This is the inner half of a small gearbox; we need 40,000 a year. Datum: output axis on the joint plane, x toward the motor, depth into this half, in mm.

- Outside: 22.4 high, 9.4 deep, under a clamp. No shaft may emerge.
- Output journal: 4.07 across at depth 1.15, tapering 0.6° to its end at 7.5. Thrust face at depth 1.15, taking 60 N.
- Gear pin: 2 across at x 11.25, foot at depth 8.6. Crown gear on it: 14.2 across, back at 3.9.
- Largest gear on the output axis: 18.8 across.
- Motor: 20 across, 15 over flats, front face at x 26.3, nose 6.
- Cover: 2.2 screws at (23.2, ±5.2), reaching depth 6.2; locating holes 1.65 at (-8, ±8.3) and (24.2, ±9.1).
- Cross holes: 3, at (20.2, ±8.75).
- Motor strap: 0.9 thick, lying 9.1 from the joint plane, eye 4.2 x 3.4; it pulls rearward at x 30.8.

With 60 N arriving on one small thrust face, the wall behind it decides the shape. The case is moulded in ABS with 1.2 mm walls. Two ribs, 1 mm thick and 3.8 mm high, cross at the foot of the output boss. A strip of rib and wall is 5 mm deep, about (5 / 1.2)³ = 72 times as stiff as the same strip of wall alone.

The output boss is 7 mm across and its bore stops at the closed outer wall, so nothing emerges. The bore follows the journal's taper with 0.15 mm of play, and that taper also releases the core. The gear pin's boss is 4.4 mm across.

Screw pilots are 1.75 mm, so the 2.2 mm screws cut their own thread. Four 1.4 mm pegs locate the cover. The motor stops on a bulkhead, 1.6 mm thick at the gear room and 1.27 mm at the motor's face beside the blind holes behind the two pegs nearest the motor, down to 1.09 mm at the mouths of those holes, and lies in a half cradle 11 mm long. A hook on the cradle takes the strap; a window under its lip lets the mould form it without a slide.

The model, in CadQuery:

```python
"""Gearbox case. The solid's z is the depth into this half.

crown_back, second_back, output_back, gear_pin_foot and the z of journal_at count the other way, toward the cover.
"""

import math
import cadquery as cq

draft = 1
slim_draft = 0.6
shut_draft = 3
box_h, box_w = 22.4, 18.8
box_nose, box_tail = -11, 26.3
box_wall, bulkhead = 1.2, 1.6
box_corner, box_edge = 4.5, 0.8
room_corner, inner_r = 0.8, 0.3
tab_l, tab_w, tab_t, tab_hole = 4.3, 5, 2.5, 2.6
cradle_l, cradle_d, cradle_w = 11, 22.2, 17.4
fixing_x, fixing_span, fixing_d = 20.2, 17.5, 3  # the TT gearmotor's two cross holes
box_screw_x, box_screw_span = 23.2, 10.4
box_screw_pilot = 1.75
box_screw_boss, fixing_boss, dowel_boss = 6.2, 5, 3.5
dowels = [(x, s * y) for x, y in ((-8, 8.3), (24.2, 9.1)) for s in (1, -1)]
dowel_d = 1.4
dowel_l = 2
hook_x, hook_l, hook_w, hook_h, hook_lip = 30.8, 3.4, 4, 2.2, 0.8
box_floor = box_w / 2 - box_wall
run_play = 0.15
motor_play = 0.2
rib_t, rib_h = 1, 3.8
coarse = (0.75, 25)
small_teeth = 10
large_teeth = 20
gear_centres = coarse[0] * (small_teeth + large_teeth) / 2
crown_back = -3.9
second_back = -1.15
output_back = 5
gear_pin_d = 2
gear_pin_foot = -8.6
gear_pin_boss, journal_boss = 4.4, 7
journal_d = 4.2
motor_d, motor_w = 20, 15
nose_d = 6


def lean(height, angle=draft):
    return height * math.tan(math.radians(angle))


def drafted_pin(d, length):
    """A round hole or stud that stands on z = 0 and narrows upward from d."""
    return cq.Solid.makeCone(d / 2, d / 2 - lean(length, slim_draft), length)


def double_flat(d, flats):
    return cq.Sketch().circle(d / 2).rect(d + 1, flats, mode="i")


fixing_holes = [(fixing_x, s * fixing_span / 2) for s in (1, -1)]
box_screws = [(box_screw_x, s * box_screw_span / 2) for s in (1, -1)]
hook_under = cradle_w / 2 + hook_h - hook_lip


def gearbox_outline(inset, tail):
    return (
        cq.Sketch()
        .push([((box_nose + inset + tail) / 2, 0)])
        .rect(tail - box_nose - inset, box_h - 2 * inset)
        .reset()
        .vertices("<X")
        .fillet(box_corner - inset)
        .reset()
    )


def gear_room():
    """The room for the gears, between the corner bosses."""
    room = gearbox_outline(box_wall, box_tail - bulkhead)
    for places, d in ((fixing_holes, fixing_boss), (box_screws, box_screw_boss), (dowels[:2], dowel_boss)):
        room = room.push(places).circle(d / 2, mode="s")
    room = (
        room.push([(box_tail, s * box_h / 2) for s in (1, -1)])
        .rect(2 * (box_tail - fixing_x), box_h - box_screw_span, mode="s")
        .reset()
        .clean()
    )
    return (
        cq.Workplane("XY")
        .add(room.wires().val())
        .toPending()
        .offset2D(-room_corner)
        .offset2D(room_corner)
    )


def hook_window():
    """The opening through the cradle under the hook's lip."""
    return (
        cq.Workplane("XY", origin=(hook_x - hook_lip, 0, motor_w / 2 - 0.5))
        .rect(2 * hook_lip + 0.3, hook_w + 0.6)
        .extrude(hook_under - motor_w / 2 + 0.5, taper=shut_draft)
    )


def motor_room():
    """The cradle's inside; the motor's face stops on the bulkhead."""
    side = (
        cq.Workplane("XZ")
        .polyline([
            (box_tail - lean(motor_w, slim_draft), -motor_w / 2),
            (box_tail + cradle_l + 2, -motor_w / 2),
            (box_tail + cradle_l + 2, motor_w),
            (box_tail + lean(motor_w / 2, slim_draft), motor_w),
        ])
        .close()
        .extrude(motor_d, both=True)
    )
    return (
        cq.Workplane("YZ", origin=(box_tail - 1, 0, 0))
        .placeSketch(double_flat(motor_d + motor_play, motor_w + motor_play))
        .extrude(cradle_l + 2)
        .intersect(side)
    )


def motor_cradle():
    """The cradle's outside, above the joint and with its end leaned."""
    end = box_tail + cradle_l
    side = (
        cq.Workplane("XZ")
        .polyline([
            (box_tail - 2, 0),
            (end, 0),
            (end - lean(box_w / 2, shut_draft), box_w / 2),
            (box_tail - 2, box_w / 2),
        ])
        .close()
        .extrude(cradle_d, both=True)
    )
    return (
        cq.Workplane("YZ", origin=(box_tail - 1, 0, 0))
        .placeSketch(double_flat(cradle_d, cradle_w))
        .extrude(cradle_l + 1)
        .intersect(side)
    )


def gearbox_half():
    """What case and cover share; z rises from their joint."""
    room = gear_room().extrude(box_floor, taper=draft).faces(">Z").edges().fillet(inner_r)
    tab = (
        cq.Sketch()
        .rect(2 * tab_l, tab_w)
        .vertices()
        .fillet(0.6)
        .push([(-tab_l / 2, 0)])
        .circle(tab_hole / 2, mode="s")
        .reset()
    )
    nose_hole = (
        cq.Workplane("YZ", origin=(box_tail, 0, 0))
        .circle((nose_d + run_play) / 2)
        .extrude(box_tail - box_screw_x, both=True)
    )
    base, top = cradle_w / 2 - 0.2, cradle_w / 2 + hook_h
    hook = (
        cq.Workplane("XZ")
        .polyline([(hook_x - hook_lip, base), (hook_x + hook_l, base), (hook_x + 1, top), (hook_x - hook_lip, top)])
        .close()
        .extrude(hook_w / 2, both=True)
    )
    half = (
        cq.Workplane("XY")
        .placeSketch(gearbox_outline(0, box_tail))
        .extrude(box_w / 2, taper=draft)
        .faces(">Z")
        .edges("not >X")
        .fillet(box_edge)
        .union(cq.Workplane("XY", origin=(box_nose, 0, 0)).placeSketch(tab).extrude(tab_t / 2))
        .union(motor_cradle())
        .cut(motor_room())
        .cut(room)
        .cut(nose_hole)
        .union(hook)
        .cut(hook_window())
    )
    for x, y in fixing_holes:
        hole = drafted_pin(fixing_d + 2 * lean(box_w / 2, slim_draft), box_w / 2)
        half = half.cut(hole.moved(cq.Location((x, y, 0))))
    return half


def journal_at(z):
    """The diameter of the output shaft's drafted inner journal."""
    return journal_d - 2 * lean(output_back - z, slim_draft)


# Crossed ribs take the 60 N push on the output boss
rib_foot = rib_t / 2 + lean(rib_h)
rib_section = [
    (-rib_t / 2, box_floor - rib_h),
    (rib_t / 2, box_floor - rib_h),
    (rib_foot, box_floor),
    (-rib_foot, box_floor),
]
cross_rib = cq.Workplane("XZ").polyline(rib_section).close().extrude((box_h - box_wall) / 2, both=True)
long_rib = (
    cq.Workplane("YZ", origin=(box_nose + box_wall / 2, 0, 0))
    .polyline(rib_section)
    .close()
    .extrude(gear_centres - box_nose - box_wall / 2)
)
case = gearbox_half().union(cross_rib).union(long_rib)

for x, boss_d, seat, bore in (
    (0, journal_boss, second_back, journal_at(second_back) + run_play),
    (gear_centres, gear_pin_boss, crown_back, gear_pin_d),
):
    boss_h = box_floor + seat
    boss = cq.Solid.makeCone(boss_d / 2, boss_d / 2 + lean(boss_h), boss_h, cq.Vector(x, 0, -seat))
    lead_in = cq.Solid.makeCone(bore / 2 + 0.3, bore / 2 - 0.1, 0.4, cq.Vector(x, 0, -seat))
    case = case.union(cq.Workplane(obj=boss)).cut(lead_in)

journal_bore = drafted_pin(journal_at(second_back) + run_play, box_floor + second_back)
case = case.cut(journal_bore.moved(cq.Location((0, 0, -second_back))))
case = case.cut(
    cq.Workplane("XY", origin=(gear_centres, 0, -crown_back))
    .circle(gear_pin_d / 2)
    .extrude(crown_back - gear_pin_foot)
)
for x, y in box_screws:
    case = case.cut(drafted_pin(box_screw_pilot, box_floor).moved(cq.Location((x, y, 0))))
for x, y in dowels[2:]:
    case = case.cut(drafted_pin(dowel_d + 0.3, box_floor).moved(cq.Location((x, y, box_w / 2), (180, 0, 0))))

case = (
    case.union(cq.Workplane("XY").pushPoints(dowels).circle(dowel_d / 2).extrude(-dowel_l))
    .faces("<Z")
    .edges()
    .chamfer(0.3)
)

result = case
```
